An upright steel tube, 88 mm outside with an 8 mm wall, forms the root of a lifting arm's forearm, and its top end is open. Something has to close it for good against coolant and chips. It carries no working load, nothing passes through it, and 60 are wanted each year.

With no load and no access needed, a plain welded disc is enough. I cut it by laser from 3 mm S235 sheet, which welds readily to the tube and stands up to knocks.

The diameter is the only size that needs thought. At 80 mm the disc's edge lies over the middle of the 8 mm wall. It rests on 4 mm of the tube's end all round, so it can't fall in and needs no recess. Outside it, another 4 mm of the end stays bare as a ledge for a fillet weld. A disc of the full 88 mm would leave no such ledge, and its weld would stand out beyond the tube.

CAD program (FreeCAD, mm):

```python
"""Root cap."""

import FreeCAD as App
import Part
from FreeCAD import Vector

T3 = 3.04
WRIST = dict(bearing=(45, 75, 20, 15.5), seal=(55, 75, 8), nut=(45, 1.5, 64, 20), outside=88, length=114, finger=0)
ROOT_WALL = 8

result = Part.makeCylinder((WRIST["outside"] - ROOT_WALL) / 2, T3, Vector(0, 0, 0))
Part.show(result)
```
